Clean air leaves a vacuum robot's filter tray through a side port and crosses a 2.2 mm gap to a port in the bin's wall. Dusty air in that gap must not join it. Take the middle of the port's lower edge as datum. The bin's port is 32 mm wide and 7 high. The tray's port is a notch of the same width, open at the tray's top edge, 7.6 mm up. Another gasket lies across the top from 7 mm upward. On one side the tray ends 3 mm from the port, in an upright corner rounded to 2 mm. The tray drops in from above with the lid, at every emptying, and suction is up to 4 kPa. We need 20,000 a year.

Only the bottom and two sides of the port need sealing, because another gasket already crosses the top. So this one is a U, die-cut from foam and glued to the tray.

It is 3 mm thick in a 2.2 mm gap, a squeeze of 0.8 mm or 27 %. That allows for tolerance yet lets the tray slide down past the bin's wall.

The opening is 32 mm wide, like the ports, with 1 mm corners at its foot. The legs are 2.5 mm wide, which keeps them within the 3 mm of tray beside the port. Only the first 1 mm there is flat. The leg's other 1.5 mm follows the tray's rounded corner, which falls back 0.7 mm by the leg's edge, so the squeeze fades from 0.8 to about 0.1 mm. The flat 1 mm keeps the full squeeze and makes the seal. The foot is 3 mm high. The legs end 7.6 mm up, level with the tray's edge, and so overlap the upper gasket by 0.6 mm. Without that overlap, dust could pass at the two upper corners and get behind the filter.

The model, in CadQuery:

```python
"""Filter gasket, drawn flat: y is up, and the middle of the port's lower edge is at (89, 58.7, 0). The face at z = 0 is glued to the tray."""

import cadquery as cq

PORT_X, PORT_Z = (73, 105), (58.7, 67.7)
BIN_TOP = 67.7
LIP_Z = BIN_TOP - 2

(x0, x1), z0 = PORT_X, PORT_Z[0]

port = (
    cq.Workplane("XY", origin=(x0, z0, 0))
    .rect(x1 - x0, BIN_TOP - z0, centered=False)
    .extrude(3)
    .edges("|Z")
    .fillet(1)
)

gasket = (
    cq.Workplane("XY", origin=(x0 - 2.5, z0 - 3, 0))
    .rect(x1 - x0 + 5, LIP_Z + 0.6 - (z0 - 3), centered=False)
    .extrude(3)
    .cut(port)
)

result = gasket
```
